Design the bar that carries one row of eight gripper stations in a robot tool; 40 a year, all interchangeable. Datum: middle of the underside, x along the bar, in mm.

- Stations below at x ±47, ±72, ±115.5 and ±140.5. Each has an M4 screw standing 8 into the bar, a spigot of 6.96 diameter and 1.5 high, and a shoulder 2.5 high that squares itself on a straight edge at y -7.5.
- The frame's feet above at x ±83 to ±102.5, 15 wide, bearing at z 11.5. M6 screws at x ±92.5 reach 9 in; 3 mm dowels at x ±99 stand 4 proud.
- Two DIN rails above, 27 wide at the base, centred at x ±124.5 and bearing at z 15, with M4 screws reaching 7 in.
- Below also: a tray's M4 screw at x 0, and M3 screws for cable combs at x ±20, ±28 and ±86.5, reaching 6 in.
- Loads: 3.5 N a station, 9 N a rail.

The outer stations and a rail hang beyond each foot. They bend the bar at the M6 hole with 3.5 × (23 + 48) + 9 × 32 = 540 N mm. The section there is 9 x 11.5 mm of metal, so the stress is under 3 MPa. Threads and seats set the size, not strength.

I mill it from 6061-T6 flat bar. A 10 mm web, 16.5 mm high, gives depth for threads from both sides. A flange 15 mm wide and 2.5 mm high provides the edge that squares the brackets. Edge and station bores are cut in one clamping, so they share one zero.

Under each foot the web widens to 15 mm and has a seat 5 mm deep, with 0.2 mm of play at each end. The dowels do the locating. With two round holes, 3.03 mm wide and 198 mm apart, their spacing may differ from the frame's by only 0.02 mm. Milled to ±0.02 mm on each part, it can differ by 0.04 mm, and then the bar won't go on. So only the hole at x 99 is round. The one at x -99 is a slot, 3.03 mm wide and 3.3 mm long in x, which takes up 0.15 mm either way. Rail seats are 1.5 mm deep. Station bores are 7 mm wide and 2 deep, and leave 6 mm of thread for the M4 screw. Every bar has all the holes, so with that slot any bar fits any row.

CAD program (CadQuery, mm):

```python
"""Gripper bar."""

import math
import cadquery as cq

SIDES = (-1, 1)
PITCH = {2.5: 0.45, 3: 0.5, 4: 0.7, 5: 0.8, 6: 1}
LEAD_IN = 0.3
DOWEL_SLIP = 0.03
PAIR_X, PAIR_PITCH = (59.5, 128), 25
STATIONS = sorted(s * x + t * PAIR_PITCH / 2 for s in SIDES for x in PAIR_X for t in SIDES)
FOOT_W = 15
FOOT_IN = 83
FOOT_OUT = 102.5
FOOT_SCREW_X = 92.5
FOOT_DOWEL_X, FOOT_DOWEL_D, FOOT_DOWEL_L = 99, 3, 8
DOWEL_SLOT_L = 3.3  # along x
BAR_L, BAR_H, BAR_WEB, BAR_FLANGE_T, BAR_FLANGE_L, BAR_R = 312, 16.5, 10, 2.5, 298, 3.5
BAR_PAD_H, BAR_END_RUN, BAR_END_DROP, SEAT_PLAY = 11.5, 9, 6.5, 0.2
RAIL_X, RAIL_SEAT_Z = 124.5, 15
CROSS_HOLE_X, CROSS_HOLE_Z, CROSS_HOLE_D = -33, 8, 3
PILOT_D = 7
PILOT_DEEP = 2
BAR_TAP_DEEP, BAR_DRILL_DEEP, RAIL_TAP_DEEP, RAIL_DRILL_DEEP = 10, 12, 8.5, 10.5
COMB_TAP_DEEP, COMB_DRILL_DEEP = 7, 8.5
RAIL_HAT = 27
SOCKET_X = sorted(s * (13 + 10 * k) for s in SIDES for k in range(4))
LEAD_LANES = [28 - 4 * k for k in range(5)]  # x of the cables in one comb, whose screw is at the middle one
FRONT_COMB_X, REAR_COMB_X, CLIP_X = sum(SOCKET_X[4:]) / 4, LEAD_LANES[2], 86.5


def mirrored(half):
    """Corners on the +x side, and back down the -x side."""
    return half + [(-x, y) for x, y in half[::-1]]


def turned(profile):
    """The solid that (radius, z) corners sweep about z."""
    return cq.Workplane("XZ").polyline(profile).close().revolve(360, (0, 0, 0), (0, 1, 0))


def drilled(d, deep, lead=LEAD_IN):
    """A blind hole down from z = 0, with its lead-in and the drill's point."""
    r = d / 2
    return turned([(0, 0), (r + lead, 0), (r, -lead), (r, -deep), (0, -deep - r * math.tan(math.radians(31)))])


def tapped(d, deep, drill_deep):
    """A blind tapped hole down from z = 0."""
    r, core = d / 2, round(d - PITCH[d], 1) / 2
    return turned([(0, 0), (r, 0), (r, -deep), (core, -deep), (core, -drill_deep), (0, -drill_deep - core * math.tan(math.radians(31)))])


def row(tool, plane, xs):
    """Copies of a tool along the x axis of a plane."""
    return cq.Workplane(plane).pushPoints([(x, 0) for x in xs]).eachpoint(lambda loc: tool.val().moved(loc), True)


COMB_HOLES = sorted(s * x for s in SIDES for x in (REAR_COMB_X, FRONT_COMB_X, CLIP_X))
FOOT_MIDDLES = [(s * (FOOT_IN + FOOT_OUT) / 2, 0) for s in SIDES]


def bar_web():
    """The bar's web, widened to a pad under each foot of the frame."""
    pads = cq.Workplane("XY").pushPoints(FOOT_MIDDLES).rect(FOOT_OUT - FOOT_IN + 2, FOOT_W + 2 * BAR_R).extrude(BAR_H)
    return (
        cq.Workplane("XY")
        .rect(BAR_L, BAR_WEB)
        .extrude(BAR_H)
        .union(pads)
        .edges("|Z")
        .filter(lambda e: abs(e.Center().y) < FOOT_W / 2 and abs(e.Center().x) < BAR_L / 2 - 1)
        .fillet(BAR_R)
        .intersect(cq.Workplane("XY").rect(BAR_L, FOOT_W).extrude(BAR_H))
    )


def bar_flange():
    side = [(BAR_FLANGE_L / 2, FOOT_W / 2), (BAR_L / 2, BAR_WEB / 2)]
    corners = mirrored(side + [(x, -y) for x, y in side[::-1]])
    return cq.Workplane("XY").polyline(corners).close().extrude(BAR_FLANGE_T)


underside = cq.Plane(origin=(0, 0, 0), xDir=(1, 0, 0), normal=(0, 0, -1))
rail_seat = cq.Plane(origin=(0, 0, RAIL_SEAT_Z), xDir=(1, 0, 0), normal=(0, 0, 1))
pad_top = cq.Plane(origin=(0, 0, BAR_PAD_H), xDir=(1, 0, 0), normal=(0, 0, 1))

screw_hole, rail_hole, comb_hole = tapped(4, BAR_TAP_DEEP, BAR_DRILL_DEEP), tapped(4, RAIL_TAP_DEEP, RAIL_DRILL_DEEP), tapped(3, COMB_TAP_DEEP, COMB_DRILL_DEEP)
dowel_hole = drilled(FOOT_DOWEL_D + DOWEL_SLIP, FOOT_DOWEL_L / 2 + 2)
pilot = turned([(0, 0), (PILOT_D / 2 + LEAD_IN, 0), (PILOT_D / 2, -LEAD_IN), (PILOT_D / 2, -PILOT_DEEP), (0, -PILOT_DEEP)])

bar = bar_flange().union(bar_web())
for s in SIDES:
    end = [(s * (BAR_L / 2 - BAR_END_RUN), BAR_H), (s * BAR_L / 2, BAR_H), (s * BAR_L / 2, BAR_H - BAR_END_DROP)]
    bar = bar.cut(cq.Workplane("XZ").polyline(end).close().extrude(FOOT_W, both=True))
bar = bar.cut(cq.Workplane(pad_top).pushPoints(FOOT_MIDDLES).rect(FOOT_OUT - FOOT_IN + 2 * SEAT_PLAY, FOOT_W).extrude(BAR_H))

# seats of the TH 35 rails
rails = [s * RAIL_X for s in SIDES]
bar = bar.cut(cq.Workplane(rail_seat).pushPoints([(x, 0) for x in rails]).rect(RAIL_HAT + 2 * SEAT_PLAY, FOOT_W).extrude(BAR_H))
bar = bar.cut(row(rail_hole, rail_seat, rails))

bar = bar.cut(cq.Workplane("XY").pushPoints([(s * FOOT_SCREW_X, 0) for s in SIDES]).circle(6 / 2).extrude(BAR_H))
bar = bar.cut(row(dowel_hole, pad_top, [FOOT_DOWEL_X]))

# a slot for the other dowel, since the frame's spacing may differ
slot = (
    cq.Workplane(pad_top)
    .center(-FOOT_DOWEL_X, 0)
    .slot2D(DOWEL_SLOT_L, FOOT_DOWEL_D + DOWEL_SLIP)
    .extrude(-FOOT_DOWEL_L / 2 - 2)
)
bar = (
    bar.cut(slot)
    .edges(cq.selectors.NearestToPointSelector((-FOOT_DOWEL_X, 0, BAR_PAD_H)))
    .chamfer(LEAD_IN)  # runs on round the slot's mouth
)

bar = bar.cut(row(screw_hole, underside, [0, *STATIONS]))
bar = bar.cut(row(comb_hole, underside, COMB_HOLES))
bar = bar.cut(cq.Workplane("XZ").center(CROSS_HOLE_X, CROSS_HOLE_Z).circle(CROSS_HOLE_D / 2).extrude(FOOT_W, both=True))
bar = bar.cut(row(pilot, underside, STATIONS))

result = bar
```
